This part swings a fuse into its clips and out by hand. Datum: hinge axis, mid-width; up runs along the fuse, back faces the rail. Sizes in mm.

- Fuse: 14.3 diameter, 51 long, axis 7 back, lower end 27.2 down.
- Hinge holes: 7.5 diameter, in walls 2.15 thick, 22.2 apart.
- Jaws: 6 wide, 14.3 apart, centred 19.6 up and 23 down. The upper clip's back wall is 16.5 back. The lower clip opens to the back, and its wall is 1 forward.
- Swing: 60°. Open, pads reaching 1.6 in from the walls stand 8 back, 13 to 18.5 down.
- Detent ribs: tips 33.85 from the hinge, 34° below and 20° above straight back when shut.
- Lamp board: 16.6 wide, 3 to 4.6 forward, 9 down to 10.3 up, seen through a 6.2 x 4.2 lens 7.5 up.
- Lamp strips: two, 3 wide, from the board's back to the fuse's two caps.
- Insert: plugs the lamp shaft above the board. Its barbs, 18.6 across, snap into the cheeks 2.85 to 4.65 forward, 11.5 to 13.7 up.
- Seal holes: 1.8 diameter, in both walls, 9.7 forward and 14.7 up when shut.
- Guard ribs: on both walls, 16.4 apart, 1 to 2.4 back and 16.6 to 28.5 up when shut.
- Load: 100 N at the grip. Air 40 °C, fuse 5 W.

Fingers must not reach the upper jaws. Yearly: 100,000.

It insulates, carries load and sits by a warm fuse: PA6-GF30 V0, injection moulded and parted at mid-width. One slide draws the fuse pocket and lamp shaft from the top, another the lamp window.

The pocket's foot is 14.6 mm across, its wall 1.1 to 1.5 mm, and its sleeve stops short of both clips. Behind the fuse a trough 13.2 mm wide passes between the upper jaws; open, it screens them from a finger, together with the guard ribs, which leave 1.6 mm on each side of it.

Hollow trunnions, 7.2 mm across, turn in both walls. The handle's edge is 36 mm up, so 100 N puts 100 × 36 / 15.75 = 229 N on two stop lugs. Each bears on 5.5 × 1.3 mm, 16 MPa.

A finger 1.5 mm thick and about 12.6 mm free carries a rounded pip that reaches 34.5 mm from the hinge. It overlaps the ribs by 0.65 mm, about 1 % strain at its root. Grooves 17 mm apart hold the board's edges.

The model, in build123d:

```python
"""Carrier."""

from math import cos, radians, sin, tan
from build123d import *

DRAFT, CARRIER_DRAFT = 0.5, 0.7
SIDE = 13.25
ENDS = SIDES = (1, -1)
WALL = 1.5
TRUNNION_D, PIVOT_HOLE, PIVOT_FLOOR, PLAY = 7.2, 4.2, 8.7, 0.3  # the trunnions' holes are blind
CARRIER_X, BELLY_R, HEAD_BACK, HEAD_TOP = 10.8, 13, 0.3, 27.8
BELLY_FROM, BROW = 182, [(-13.4, 10.6), (-12.7, 15.1), (-11.7, HEAD_TOP)]
HANDLE, HANDLE_X = [(-13.1, 15), (-11.6, 15), (-10.4, 26.7), (-10.4, 36), (-11.9, 36)], 13
EYE, EYE_R, EYE_D = (-9.2, 23.7), 2.8, 2.6
EAR, EAR_POCKET = [(-11, 23.7), (-7.5, 21.6), (-4.6, 21.6), (-5.2, 24.1), (-10, 28.4), (-11, 28.4)], [(-10.4, 25.8), (-8.7, 26), (-10.4, 27.5)]
WINDOW_Z, WINDOW, WINDOW_R = 7.5, (6.4, 4.4), 0.6
SEAL_HOLE, SEAL_D = (-9.7, 14.7), 1.8  # a wire through case and carrier seals it shut
SEAL_NOTCH, SEAL_NOTCH_X = [(-14, 12.4), (-9.7, 14.2), (-9.7, 14.8), (-14, 14.8)], 8
FUSE_Y = 7
FUSE_FOOT = -27.2
FUSE_L = 51
POCKET_R, SLEEVE_R, SLEEVE_FOOT, SLEEVE_REACH = 7.3, 8.8, -19, 16.1
TROUGH_X, TROUGH_Y, TROUGH_TOP = 6.6, 12, 22.5
STOP_Y = (4, 8, 11)
STOP_Z = (-18.5, -13)
HEAD_CORINGS = [((-12, -8.3), (-7, 3.8), WALL / 2), ((-11.4, -8.3), (5.1, 12), 4.7), ((-10.6, -8.3), (16.8, 20.4), WALL / 2)]
FINGER_ROOT, FINGER_T, FINGER_X, PIP_AT, PIP_ANGLE, PIP_R = (14.8, -27.9), 1.5, 5, 33.2, -37, 1.3  # snap finger
SHAFT_X, SHAFT_Y, STRIP_SLOT = 7.3, (-6.7, -1.8), 2
BOARD_Y, BOARD_T, BOARD_X, BOARD_Z = -3, 1.6, 8.3, (-9, 10.3)
GROOVE_X, GROOVE_Y = BOARD_X + 0.2, (BOARD_Y - BOARD_T - 0.05, BOARD_Y + 0.15)
BARB_Z = (11.5, 13.7)
FIT = 0.15


def polar(length, angle, start=(0, 0)):
    return start[0] + length * cos(radians(angle)), start[1] + length * sin(radians(angle))


def shape(*outlines, both_ends=False):
    """Polygons as one sketch."""
    with BuildSketch() as sketch:
        for points in outlines:
            with BuildLine():
                Polyline(points, close=True)
            make_face()
        if both_ends:
            mirror(about=Plane.XZ)
    return sketch.sketch


def span(ys, zs):
    return [(ys[0], zs[0]), (ys[1], zs[0]), (ys[1], zs[1]), (ys[0], zs[1])]


def discs(centres, d):
    with BuildSketch() as sketch:
        with Locations(centres):
            Circle(d / 2)
    return sketch.sketch


def band(points, thickness, radius=0):
    """Edge view of a strip that is bent along points, with that inner radius."""
    with BuildSketch() as sketch:
        with BuildLine():
            FilletPolyline(points, radius=radius + thickness / 2) if radius else Line(points)
        trace(line_width=thickness)
    return sketch.sketch


def grown(view, play):
    with BuildSketch() as sketch:
        add(view)
        offset(amount=play, kind=Kind.INTERSECTION)
    return sketch.sketch


def prism(view, x0, x1, angle=DRAFT):
    """A side view drawn out from x0 to x1, narrowing by the draft."""
    way = Vector(x1 - x0, 0, 0).normalized()
    with BuildPart() as body:
        with BuildSketch(Plane.YZ.offset(x0)):
            add(view)
        extrude(amount=abs(x1 - x0), dir=way)
    if not angle:
        return body.solids()
    return [s.draft(s.faces().filter_by(Axis.X, reverse=True), Plane((x0, 0, 0), z_dir=way), angle) for s in body.solids()]


def both_ways(view, x, angle=DRAFT):
    return prism(view, 0, x, angle) + prism(view, 0, -x, angle)


def shaft_section():
    """Top view of the indicator's shaft, with a groove for each edge of the board."""
    return shape(span((-SHAFT_X, SHAFT_X), SHAFT_Y), span((-GROOVE_X, GROOVE_X), GROOVE_Y))


def carrier_bores(top=HEAD_TOP + 1):
    """Fuse pocket, indicator shaft and the slot for the strips between them, all open at the top."""
    slot = shape(span((-STRIP_SLOT, STRIP_SLOT), (BOARD_Y - PLAY, FUSE_Y)))
    with BuildPart() as bores:
        for section, floor in ((discs([(0, FUSE_Y)], 2 * POCKET_R), FUSE_FOOT), (shaft_section(), BOARD_Z[0]), (slot, SLEEVE_FOOT - 1)):
            with BuildSketch(Plane.XY.offset(floor)):
                add(section)
            bore = extrude(amount=top - floor, dir=(0, 0, 1), mode=Mode.PRIVATE).solid()
            add(bore.draft(bore.faces().filter_by(Axis.Z, reverse=True), Plane.XY.offset(floor), -DRAFT))
    return bores.part


def lamp_window(length=8):
    with BuildPart() as window:
        with BuildSketch(Plane.XZ.offset(-SHAFT_Y[0])), Locations((0, WINDOW_Z)):
            RectangleRounded(*WINDOW, WINDOW_R)
        extrude(amount=length, taper=-DRAFT)
    return window.part


pip, back, heel = polar(PIP_AT, PIP_ANGLE), FUSE_Y + SLEEVE_R, FUSE_FOOT - WALL
with BuildSketch() as head:
    with BuildLine():
        Polyline(polar(BELLY_R, BELLY_FROM), *BROW, (HEAD_BACK, HEAD_TOP), (HEAD_BACK, -BELLY_R), (0, -BELLY_R))
        CenterArc((0, 0), BELLY_R, BELLY_FROM, 270 - BELLY_FROM)
    make_face()
inside = grown(head.sketch, -WALL)
with BuildPart() as carrier:
    add(both_ways(discs([(0, 0)], 2 * SLEEVE_REACH) + shape(span((-BELLY_R, back + 1), (SLEEVE_FOOT, 0))), CARRIER_X))  # sleeve, clear of the jaws' arc
    add(both_ways(shape(span((TROUGH_Y, back + 1), (heel, TROUGH_TOP))), TROUGH_X))  # open, the trough shuts the way to the upper jaws
    with Locations((0, FUSE_Y)):
        Cylinder(SLEEVE_R, 2 * FUSE_L, rotation=(0, 0, 90), mode=Mode.INTERSECT)
    add(both_ways(shape(span((FUSE_Y, back + PLAY), (heel, FUSE_FOOT)), span((TROUGH_Y + 1, back + PLAY), (heel, FUSE_FOOT + 3))), FINGER_X))  # shoulder
    add(both_ways(band([FINGER_ROOT, pip], FINGER_T) + discs([pip], 2 * PIP_R), FINGER_X))
    add(both_ways(head.sketch, CARRIER_X, CARRIER_DRAFT))
    add(both_ways(shape(HANDLE, EAR) + discs([EYE], 2 * EYE_R), HANDLE_X))
    for side in SIDES:
        add(prism(discs([(0, 0)], TRUNNION_D + 2 * CARRIER_X * tan(radians(CARRIER_DRAFT))), 0, side * SIDE, CARRIER_DRAFT))
        add(prism(shape(span(STOP_Y[:2], STOP_Z)), side * (SLEEVE_R - 1), side * CARRIER_X))
        for centre, d, floor in (((0, 0), PIVOT_HOLE, PIVOT_FLOOR), (EYE, EYE_D, 0), (SEAL_HOLE, SEAL_D, 0)):
            add(prism(discs([centre], d), side * SIDE, side * floor), mode=Mode.SUBTRACT)
        for ys, zs, floor in HEAD_CORINGS:
            add(prism(shape(span(ys, zs)) & inside, side * CARRIER_X, side * floor), mode=Mode.SUBTRACT)
        for outline, face, floor in ((SEAL_NOTCH, CARRIER_X, SEAL_NOTCH_X), (EAR_POCKET, HANDLE_X, CARRIER_X)):
            add(prism(shape(outline), side * face, side * floor), mode=Mode.SUBTRACT)
        add(prism(grown(shape(span(GROOVE_Y, BARB_Z)), FIT), side * CARRIER_X, side * GROOVE_X), mode=Mode.SUBTRACT)  # for the insert's barb
    add([carrier_bores(), lamp_window()], mode=Mode.SUBTRACT)

result = carrier.part
```
